A vacuum hose and two thin leads run along the top of a jointed arm that people swing by hand. We need a support that carries all three and can't chafe them.
- Hose: 35 mm outside; its axis runs 52 mm above the seat. It must be able to slide.
- Leads: 8 and 6 mm, one on each side of the middle, 28 mm above the seat.
- Seat: flat, with two M5 threads 36 mm apart along the arm. The arm is 50.8 mm wide, and nothing should stick out beyond it.
- Screws are M5 x 12 with cap heads, put in from above before the hose.
- Load: a few kilograms of hose.
- Indoors, dusty; hands brush past.
- 80 pieces a year.

Three tunnels and two screw wells in one small block would need a mould with side cores, and 80 pieces a year don't pay for that. Sintered PA12 makes the shape directly and is smooth enough for a sliding hose.

The block is 60 long, 48 wide and 78 high. Its hose bore is 39 mm, so the hose has 4 mm of play. That leaves 4.5 mm of wall at the sides and 6.5 on top. The 11 mm lead holes sit 16 mm off the middle, under the flanks of the hose, with 3.8 mm between them and the bore.

Each screw clamps a 7 mm floor. Above it a 10 mm well runs up through the hose bore and out of the top, so a key goes straight down. The two upper edges along the arm are rounded R18 for passing hands.

Sharp edges would chafe hose and leads at the mouths of all three tunnels, and where the wells cut the hose bore, right under the sliding hose. So the hose bore's mouths are rounded R2, and the lead holes' mouths and the wells' edges in the bore R1. For the hands, the outer edges of both end faces have R1. The wells' mouths in the top have R0.5, as the flat beside them is only 1 mm wide.

The part in build123d (millimetres):

```python
"""Hose holder."""

from build123d import *

CLEAR = {3: 3.4, 4: 4.5, 5: 5.5, 6: 6.6, 8: 9, 10: 11, 12: 13.5, 16: 17.5, 20: 22}  # ISO 273 clearance holes
HOLDER = (60, 48, 78)
HOLDER_BORE = 39
HOLDER_Z = 52
HOLDER_PITCH = 36
HOLDER_SEAT = 7
HOLDER_LEAD = (16, 28, 11)  # the two leads' holes: aside, up, diameter
HOLDER_ROUNDS = (2, 1, 0.5)  # radii: the hose bore's mouths; the leads' mouths, the wells' edges in the bore and the end faces; the wells' mouths
FROM_BASE = (Align.CENTER, Align.CENTER, Align.MIN)
UP = (0, 0, 1)


def facing(point, way):
    """The place at point whose z axis is way."""
    return Plane(origin=point, z_dir=way).location


def span(x0, x1, y0, y1, radius=0, mode=Mode.ADD):
    """In the open sketch, a rectangle between these edges."""
    with Locations(((x0 + x1) / 2, (y0 + y1) / 2)):
        if radius:
            RectangleRounded(abs(x1 - x0), abs(y1 - y0), radius, mode=mode)
        else:
            Rectangle(abs(x1 - x0), abs(y1 - y0), mode=mode)


def pierce(points, d):
    """In the open sketch, round holes."""
    with Locations(*points):
        Circle(d / 2, mode=Mode.SUBTRACT)


def boss(points, way, d, length, mode=Mode.ADD):
    """In the open part, a cylinder from each point along way."""
    with Locations(*[facing(p, way) for p in points]):
        Cylinder(d / 2, length, align=FROM_BASE, mode=mode)


def bore(points, way, d, depth):
    boss(points, way, d, depth, Mode.SUBTRACT)


length, width, height = HOLDER
with BuildPart() as holder:
    with BuildSketch(Plane.YZ) as section:
        span(-width / 2, width / 2, 0, height)
        fillet(section.vertices().group_by(Axis.Y)[-1], 18)
        pierce([(0, HOLDER_Z)], HOLDER_BORE)
        pierce([(s * HOLDER_LEAD[0], HOLDER_LEAD[1]) for s in (-1, 1)], HOLDER_LEAD[2])
    extrude(amount=length / 2, both=True)
    screws = [(s * HOLDER_PITCH / 2, 0, 0) for s in (-1, 1)]
    bore(screws, UP, CLEAR[5], HOLDER_SEAT)
    bore([(x, y, HOLDER_SEAT) for x, y, z in screws], UP, 10, height)
    hose, edge, mouth = HOLDER_ROUNDS
    fillet(holder.edges().filter_by(GeomType.LINE, reverse=True).filter_by(GeomType.CIRCLE, reverse=True), edge)  # where the wells cut the hose bore
    for d, radius in ((HOLDER_BORE, hose), (HOLDER_LEAD[2], edge)):  # the tunnels' mouths
        fillet([e for e in holder.edges().filter_by(GeomType.CIRCLE) if abs(2 * e.radius - d) < 0.005], radius)
    fillet([e for end in holder.faces().filter_by(Axis.X) for e in end.outer_wire().edges()], edge)
    fillet(holder.faces().sort_by(Axis.Z)[-1].edges().filter_by(GeomType.CIRCLE), mouth)  # the wells' mouths

result = holder.part
```
